- Keeps a motor deck from being pulled up toward the bed of a roll former by the main drive chain.
- Datum: x from the machine's middle, left negative; z from the floor; y from the end face of the left rear leg, positive away from the motor.
- Below: the deck's top at z = 75, from x = -330 to 200, ending at y = -4.
- Above: the underside of the left bed beam at z = 490, from x = -260 to -150. The leg's end face has the same width and reaches from floor to beam.
- The gear motor's base plate, which is moved up and down to set the chain, ends at y = -24.
- The chain pulls the deck up with 12.1 kN at x = -372 (1,250 N m on a pitch radius of 103.7 mm). In reverse its tight run passes close to this part, so take the whole pull here.
- 40 a year, for dusty sheds.

The chain draws deck and bed together, so this part is a prop, loaded off centre because the chain runs outside the beam. The narrowest section is at the top, 110 x 16 mm. There 12.1 kN x 167 mm = 2.0 kN m gives 63 MPa of bending, and the direct load adds 7 MPa. S235 is ample.

One flat plate does this, cut by laser and welded to deck, beam and leg. The leg's face also keeps it from buckling sideways. It stands against that face and is 16 mm thick, which leaves 8 mm to the motor's base plate and still puts 12 mm of its thickness over the deck.

The head is as wide as the beam. The foot widens to 220 mm and starts at the deck's outer edge, x = -330, so that it takes hold of the deck as near to the chain as the deck allows.

The model, in build123d:

```python
"""Deck strut. Behind the gear motor it stands between deck and left beam, and is welded to both and to the leg."""

from build123d import *

BED_W = 520
BED_TOP = 710
BEAM_H = 220
BEAM_W = 110
BED_UNDER = BED_TOP - BEAM_H
BED_GAP = BED_W - 2 * BEAM_W
RAIL_H = 55
DECK_X = (-330, 200)
DECK_T = 20
DECK_TOP = RAIL_H + DECK_T
STRUT_T = 16
STRUT_FOOT = 220


def outline(points, plane=Plane.XY):
    """A closed sketch; a third number rounds that corner."""
    with BuildSketch(plane) as sketch:
        with BuildLine():
            Polyline(*[p[:2] for p in points], close=True)
        make_face()
        for u, v, radius in (p for p in points if len(p) == 3):
            fillet(sketch.vertices().sort_by_distance((u, v, 0))[0], radius)
    return sketch.sketch


def prism(points, plane, length, mode=Mode.ADD):
    extrude(outline(points, plane), length, dir=plane.z_dir, mode=mode)


with BuildPart() as strut:
    prism([(DECK_X[0], DECK_TOP), (DECK_X[0] + STRUT_FOOT, DECK_TOP), (-BED_GAP / 2, BED_UNDER), (-BED_W / 2, BED_UNDER)], Plane.XZ, STRUT_T)

result = strut.part
```
